This deck ties a serving robot's base to its two uprights and carries the electronics. Datum: the middle of its underside, x across, y rearward, z up, in mm. It stands on six M6 posts at (±192, ±97) and (±55, 186). The uprights' faces lie at x ±212, with M6 holes at y −108, −60 and 52, z 28 and 58, and a 24 cable hole at y −4, z 44. Cover screws enter at (±170, −214, 50), (±56, −238, 22) and (±78, 226, 32). Depth cameras sit at (±114, −219, 20), turned out 27°, and at (0, −226, 27), looking up 32°. Driver, computer, two boards, brake resistor and eight cover standoffs stand on top; cables pass through. A 70 N sideways push 987 up is shared by both uprights. Indoors; 3,000 a year.

Nearly every neighbour wants a flat face at its own angle. One S235 sheet, 4.76 mm thick, gives them all as bent flanges and keeps them in register without welding.

The side flanges are 238 mm long and end on the uprights' faces. Each takes 35 N at a height of about 960 mm, or 34 N m. Through the lower row of bolt holes the flange has about 800 mm³, so it sees 42 MPa. The flanges run past the corner posts, which stiffens the plate there. Self-clinching M6 nuts let the uprights be bolted from outside.

At the front, two tabs turned by 27° hold the side cameras. A ramp bent up by only 32° points the middle one without a bracket. Upright tabs take the cover screws.

Four 30 mm holes take cable grommets. Electronics screw into threads cut in the plate, which also cools the brake resistor. The sheet is laser cut, bent, drilled, tapped and powder coated.

CAD program (build123d, mm):

```python
"""Deck plate. Carries the electronics, the cameras and both uprights.

Drawn in its place in the robot: z = 0 is the ground, and the plate's underside, the brief's datum, lies at z = 190.35.
"""

import math
from build123d import *

WALL = 3
INNER_X = 209  # the pillars' inner faces
EYE_Z = 210
CLEAR = {3: 3.4, 3.5: 4, 4: 4.5, 5: 5.5, 6: 6.6}
CLINCH_NUTS = {4: (5.4, 0.9, 7.9, 2), 6: (8.7, 0.9, 11, 4), 8: (10.5, 1.4, 12.7, 5.5)}  # self-clinching nuts by thread: shank and its length, body and its height
FLOOR_Z = 34
FLOOR_T = 6.35
FLOOR_TOP = FLOOR_Z + FLOOR_T
PLATE_T, PLATE_R = 4.76, 5  # the sheet's thickness and the inner radius of its bends
POST_L = 150
DECK_Z = FLOOR_TOP + POST_L
DECK_TOP = DECK_Z + PLATE_T
FRONT_SCREW_X, FRONT_SCREW_Z, NOSE_SCREW_X, NOSE_SCREW_Z, REAR_SCREW_X, REAR_SCREW_Z = 170, 240, 56, 212, 78, 222
SIGNS = (1, -1)
CORNERS = [(sx, sy) for sx in SIGNS for sy in SIGNS]
POSTS = [(sx * 192, sy * 97) for sx, sy in CORNERS] + [(s * 55, 186) for s in SIGNS]  # the last two prop the floor plate's tail, which carries the rear feet
WEB_X = INNER_X + WALL  # the uprights' inner faces
DECK_FRONT_Y, DECK_NOSE_Y, DECK_TAB_Y, DECK_FLANGE, DECK_FLANGE_Z = -204, -228, 226, (-128, 110), 260  # the flanges run past the corner posts
FRONT_TAB_Y, NOSE_TAB_Y = (y - PLATE_T - PLATE_R for y in (DECK_FRONT_Y, DECK_NOSE_Y))
FRONT_SCREWS = [(s * x, y, z) for s in SIGNS for x, y, z in ((FRONT_SCREW_X, FRONT_TAB_Y, FRONT_SCREW_Z), (NOSE_SCREW_X, NOSE_TAB_Y, NOSE_SCREW_Z))]
UPRIGHT_BOLTS = [(y, z) for y in (-108, -60, 52) for z in (218, 248)]
RISER_Y, RISER_Z, RISER_D = -4, 234, 24  # cable way into the pillars
DECK_COVER_POSTS = [*[(sx * 148, y) for sx in SIGNS for y in (152, -6, -164)], (0, 152), (0, -182)]
GROMMETS, GROMMET_D = [(118, 0), (-118, 0), (0, -108), (0, 184)], 30
BOARD_EDGE = 5
POWER_BOARD, POWER_AT = (140, 120), (82, 82)
CONTROL_BOARD, CONTROL_AT = (90, 60), (-85, 85)
DRIVER_AT = (82, -105)
DRIVER_HOLES = (60, 140)
COMPUTER_AT = (-88, -100)
COMPUTER_HOLES = (114, 80)
RESISTOR_AT = (-80, 146)
RESISTOR_HOLES = (35, 37)
CAMERA = (42, 16, 16)
CAMERA_PITCH = 32
CAMERA_FOOT = 9
CAMERA_YAW, CAMERA_AT = 27, (114, -219)  # the side cameras look level, and cover 140 degrees together
CAMERA_TILT, RAMP_L, RAMP_SEAT = 32, 44, 28  # the centre one looks up at table tops, 4 to 60 degrees
X = Vector(1, 0, 0)
Y = Vector(0, 1, 0)


def slope(degrees):
    return math.tan(math.radians(degrees))


def peg(at, way, d, length, draft=0):
    """A round peg or hole from a point along a direction; a draft widens it on its way."""
    plane = Plane(at, z_dir=way)
    return Solid.make_cone(d / 2, d / 2 + length * slope(draft), length, plane) if draft else Solid.make_cylinder(d / 2, length, plane)


def bend(plane, a, b, angle, thickness, radius):
    """Bends the sheet that lies on a plane along its edge a to b, with the sheet on the left; gives the flange's plane, with y away from the bend."""
    a, b, up = plane.from_local_coords(a), plane.from_local_coords(b), plane.z_dir
    run = (a - b).normalized()
    axis = Axis(a + up * (thickness + radius if angle > 0 else -radius), run if angle > 0 else -run)
    edge = Face(Wire.make_polygon([a, b, b + up * thickness, a + up * thickness]))
    add(Solid.revolve(edge, abs(angle), axis))
    middle, top = (Vertex(p).rotate(axis, abs(angle)).center() for p in ((a + b) / 2, (a + b) / 2 + up))
    return Plane(middle, run, top - middle)


def flange(plane, a, b, angle, thickness, radius, length, corner=3):
    """A plain flange with round corners; its length is the flat beyond the bend."""
    leg = bend(plane, a, b, angle, thickness, radius)
    with BuildSketch(leg) as outline:
        Rectangle(math.dist(a, b), length, align=(Align.CENTER, Align.MIN))
        if corner:
            fillet(outline.vertices().group_by(Axis.Y)[-1], corner)
    extrude(outline.sketch, thickness, dir=leg.z_dir)
    return leg


def camera_planes():
    """The backs of the three depth cameras, at their middles, looking out: two on upright tabs of the deck, and one on its ramp."""
    sides = [Plane((s * CAMERA_AT[0], CAMERA_AT[1], EYE_Z), (1, s * slope(CAMERA_YAW), 0), (s * slope(CAMERA_YAW), -1, 0)) for s in SIGNS]
    ramp = Plane((0, DECK_FRONT_Y, DECK_TOP + PLATE_R), X, (0, -1, slope(CAMERA_TILT)))
    return [*sides, ramp.shift_origin(ramp.from_local_coords((0, CAMERA[1] / 2 - PLATE_R))).offset(RAMP_SEAT)]


def grid(at, pitch):
    return [(at[0] + sx * pitch[0] / 2, at[1] + sy * pitch[1] / 2) for sx, sy in CORNERS]


def board_holes(size, at=(0, 0)):
    """One in each corner; the power board has two more, half way along."""
    middle = [(at[0], at[1] + s * (size[1] / 2 - BOARD_EDGE)) for s in SIGNS if size == POWER_BOARD]
    return grid(at, (size[0] - 2 * BOARD_EDGE, size[1] - 2 * BOARD_EDGE)) + middle


def circles(places, d):
    """Holes in the sketch at hand."""
    with Locations(*places):
        Circle(d / 2, mode=Mode.SUBTRACT)


def board_posts():
    return board_holes(POWER_BOARD, POWER_AT) + board_holes(CONTROL_BOARD, CONTROL_AT)


def unit_screws():
    return grid(DRIVER_AT, DRIVER_HOLES) + grid(COMPUTER_AT, COMPUTER_HOLES)


def camera_screws():
    """The seats of the cameras' screws, behind the deck's tabs and under its ramp, each with the way out."""
    *sides, centre = camera_planes()
    backs = [(plane.from_local_coords((s * CAMERA_PITCH / 2, 0, -PLATE_T)), -plane.z_dir) for plane in sides for s in SIGNS]
    return backs + [(centre.from_local_coords((s * CAMERA_PITCH / 2, -CAMERA[1] / 2 - PLATE_T, CAMERA_FOOT)), -centre.y_dir) for s in SIGNS]


deck, rise = Plane.XY.offset(DECK_Z), PLATE_T + PLATE_R
half, edge, tab, seat_half, ear = WEB_X - rise, DECK_TAB_Y - rise, REAR_SCREW_X + 12, CAMERA_PITCH / 2 + 7, 12
eye = camera_planes()[0]
near, far = (eye.from_local_coords((s * seat_half, 0, -rise)) for s in (-1, 1))
with BuildPart() as plate:
    with BuildSketch(deck) as outline:
        right = [(NOSE_SCREW_X - ear - 6, DECK_FRONT_Y), (NOSE_SCREW_X - ear, DECK_NOSE_Y), (NOSE_SCREW_X + ear, DECK_NOSE_Y), (near.X - 8, near.Y + 4), (near.X, near.Y), (far.X, far.Y),
                 (FRONT_SCREW_X - ear - 4, DECK_FRONT_Y), (FRONT_SCREW_X + ear + 4, DECK_FRONT_Y), (half, -150), (half, 150), (160, 196), (tab + 4, edge)]
        Polygon(*right, *[(-x, y) for x, y in right[::-1]], align=None)
        fillet([v for v in outline.vertices() if 149 < abs(v.Y) < 151 or 195 < v.Y < 197], 20)
        circles(POSTS, CLEAR[6])
        circles(GROMMETS, GROMMET_D)
        circles(DECK_COVER_POSTS + unit_screws() + grid(RESISTOR_AT, RESISTOR_HOLES), 4)
        circles(board_posts(), 3)
    extrude(amount=PLATE_T)
    flange(deck, (-seat_half, DECK_FRONT_Y), (seat_half, DECK_FRONT_Y), CAMERA_TILT, PLATE_T, PLATE_R, RAMP_L, 5)
    flange(deck, (tab, edge), (-tab, edge), 90, PLATE_T, PLATE_R, REAR_SCREW_Z + 12 - DECK_Z - rise, 5)
    for s in SIGNS:
        flange(deck, *[(s * half, y) for y in DECK_FLANGE][::s], 90, PLATE_T, PLATE_R, DECK_FLANGE_Z - DECK_Z - rise, 6)
        flange(deck, *[(s * p.X, p.Y) for p in (near, far)][::s], 90, PLATE_T, PLATE_R, 22, 5)
        add([peg((s * WEB_X, y, z), -s * X, CLINCH_NUTS[6][0], PLATE_T) for y, z in UPRIGHT_BOLTS], mode=Mode.SUBTRACT)
        add(peg((s * WEB_X, RISER_Y, RISER_Z), -s * X, RISER_D, PLATE_T), mode=Mode.SUBTRACT)
        add(peg((s * REAR_SCREW_X, DECK_TAB_Y, REAR_SCREW_Z), -Y, CLEAR[3.5] + 0.2, PLATE_T), mode=Mode.SUBTRACT)
    for x, y, z in FRONT_SCREWS:
        flange(deck, (x - ear, y + rise), (x + ear, y + rise), 90, PLATE_T, PLATE_R, z + 9 - DECK_Z - rise, 5)
        add(peg((x, y, z), Y, CLEAR[3.5] + 0.2, PLATE_T), mode=Mode.SUBTRACT)
    add([peg(at, -way, CLEAR[3], PLATE_T) for at, way in camera_screws()], mode=Mode.SUBTRACT)
    add([peg(plane.origin, -plane.z_dir, 12, PLATE_T) for plane in camera_planes()[:2]], mode=Mode.SUBTRACT)  # USB plugs

result = plate.part
```
